A lifting arm's hub turns on this fixed upright spindle, on top of a column. Heights are from the top face of the column's cap.

- Cap: 20 thick with a 55 bore. The joint is permanent.
- Lower taper bearing 55 × 80 × 17, its cone's back face at 20, corner radius 1.
- Upper taper bearing 35 × 72 × 18.25, its cone 17 wide with the back face at 110.25. A self-locking nut M35 × 1.5, 11.3 high, sets both bearings.
- Lip seals: bore 65 from 10 to 18, and bore 30 from 124 to 134.
- A friction lid, its top at 143, must not turn with the hub.
- On the lid stand three disc springs of 20.4 bore, 5.55 high together as fitted. An M12 × 20 screw with a 3 mm washer compresses them.
- Load: 825 N m of bending at the lower bearing, 1.3 kN of weight.

300 a year, for dusty stores.

Bending at the lower bearing sets the size: 825 N m on a solid 55 seat is 51 MPa. I turn the spindle from S355 bar, which is strong enough and welds well to the cap.

From below, a 55 stub 28 long passes through the cap and leaves 8 for a weld. The 65 diameter above it is three things at once: the collar on the cap, the lower seal's land and the lower cone's shoulder. Between the bearings the shaft tapers from 55 to 35, so there is no sharp step.

Both cone seats are 0.02 under size, so the nut can slide the cones to set them. Seats and seal lands are ground.

Above the thread the 30 land carries two flats, 22 apart, that key the lid. The 20 nose guides the springs. It ends 5.55 above the lid, so the washer lands on it and the springs get the same squeeze at every assembly.

CAD program (FreeCAD, mm):

```python
"""Spindle, upright. z = 0 is level with the hub's top, 135 above the top face of the column's cap."""

import FreeCAD as App
import Part
from FreeCAD import Vector

M12 = (12, 1.75)
M35F = (35, 1.5)
LEAD = 1  # lead-in chamfer of bores and shaft ends
PIN_PLAY = 0.05  # comes off each pin
CONE_PLAY = 0.02  # g6: the cones slide, so that their nut can set them
HUB_L = 125
HUB_GAP = 10
HUB_SEATS = (43, 27)
B30207, B32911 = (35, 72, 18.25, 17, 15, 1.5), (55, 80, 17, 17, 14, 1)  # ISO 355, with the widths of cone and cup and the cone's corner
HUB_SEAL_LOW, HUB_SEAL_TOP, HUB_SEAL_SUNK = (65, 80, 8), (30, 72, 10), 1  # DIN 3760
SPINDLE_NUT = (50, 11.3)  # self-locking bearing nut GUK 7
SPINDLE_STUB, SPINDLE_STUB_L, SPINDLE_FLATS = 55, 28, 22
LID_T = 6
LINING_T = 2
DISC_FITTED = 1.85
DISC_SPRINGS = 3
LID_GUIDE_D = 20
LID_THREAD_L = 22
LID_TOP = LINING_T + LID_T
CONE_TOP, CONE_LOW = -HUB_SEATS[0] + B30207[2], -HUB_L + HUB_SEATS[1] - B32911[2]


def half_section(outline):
    """(radius, z) points, to be revolved about Z."""
    points = [Vector(r, 0, z) for r, z in outline]
    return Part.Face(Part.makePolygon(points + points[:1]))


def mouths(part, d):
    """The circular edges of that diameter."""
    return [e for e in part.Edges if isinstance(e.Curve, Part.Circle) and abs(2 * e.Curve.Radius - d) < 1e-6]


def shoulder_edge(part, d, z):
    return [e for e in mouths(part, d) if abs(e.Curve.Center.z - z) < 0.01]


SPINDLE_COLLAR = -HUB_L - HUB_GAP
SPINDLE_FOOT, SPINDLE_NOSE, SPINDLE_TOP = SPINDLE_COLLAR - SPINDLE_STUB_L, LID_TOP - 1, LID_TOP + DISC_SPRINGS * DISC_FITTED
SPINDLE_THREAD = (CONE_TOP + 1, CONE_TOP + SPINDLE_NUT[1] + 2)
SPINDLE_ROOT, SPINDLE_RELIEF = M35F[0] / 2 - 0.75 * M35F[1], SPINDLE_THREAD[0] - 2 * M35F[1]
SPINDLE_SEATS, SPINDLE_STUB_R = (B30207[0] - CONE_PLAY, B32911[0] - CONE_PLAY), (SPINDLE_STUB - PIN_PLAY) / 2
SPINDLE_TAPER = (CONE_LOW + B32911[3] + 3, CONE_TOP - B30207[3] - 6)
SPINDLE_OUTSIDE = [
    (SPINDLE_STUB_R - LEAD, SPINDLE_FOOT), (SPINDLE_STUB_R, SPINDLE_FOOT + LEAD), (SPINDLE_STUB_R, SPINDLE_COLLAR),
    (HUB_SEAL_LOW[0] / 2, SPINDLE_COLLAR), (HUB_SEAL_LOW[0] / 2, CONE_LOW - LEAD), (HUB_SEAL_LOW[0] / 2 - LEAD, CONE_LOW),
    (SPINDLE_SEATS[1] / 2, CONE_LOW), (SPINDLE_SEATS[1] / 2, SPINDLE_TAPER[0]), (SPINDLE_SEATS[0] / 2, SPINDLE_TAPER[1]),
    (SPINDLE_SEATS[0] / 2, SPINDLE_RELIEF), (SPINDLE_ROOT, SPINDLE_RELIEF), (SPINDLE_ROOT, SPINDLE_THREAD[0]),
    (M35F[0] / 2, SPINDLE_THREAD[0]), (M35F[0] / 2, SPINDLE_THREAD[1] - LEAD), (M35F[0] / 2 - LEAD, SPINDLE_THREAD[1]),
    (HUB_SEAL_TOP[0] / 2, SPINDLE_THREAD[1]), (HUB_SEAL_TOP[0] / 2, SPINDLE_NOSE - LEAD), (HUB_SEAL_TOP[0] / 2 - LEAD, SPINDLE_NOSE),
    (LID_GUIDE_D / 2, SPINDLE_NOSE), (LID_GUIDE_D / 2, SPINDLE_TOP - LEAD / 2), (LID_GUIDE_D / 2 - LEAD / 2, SPINDLE_TOP)]
LID_CORE_D, LID_CORE_L = 10.2, LID_THREAD_L + 2 * M12[1]

part = half_section([(0, SPINDLE_FOOT), *SPINDLE_OUTSIDE, (0, SPINDLE_TOP)]).revolve(Vector(0, 0, 0), Vector(0, 0, 1), 360)
part = part.makeFillet(B32911[5], shoulder_edge(part, SPINDLE_SEATS[1], CONE_LOW))
for y in (SPINDLE_FLATS / 2, -SPINDLE_FLATS / 2 - HUB_SEAL_TOP[0]):
    part = part.cut(Part.makeBox(HUB_SEAL_TOP[0], HUB_SEAL_TOP[0], SPINDLE_TOP, Vector(-HUB_SEAL_TOP[0] / 2, y, -HUB_SEAL_SUNK)))
for d, depth in ((M12[0], LID_THREAD_L), (LID_CORE_D, LID_CORE_L)):
    part = part.cut(Part.makeCylinder(d / 2, depth, Vector(0, 0, SPINDLE_TOP), Vector(0, 0, -1)))

result = part
Part.show(result)
```
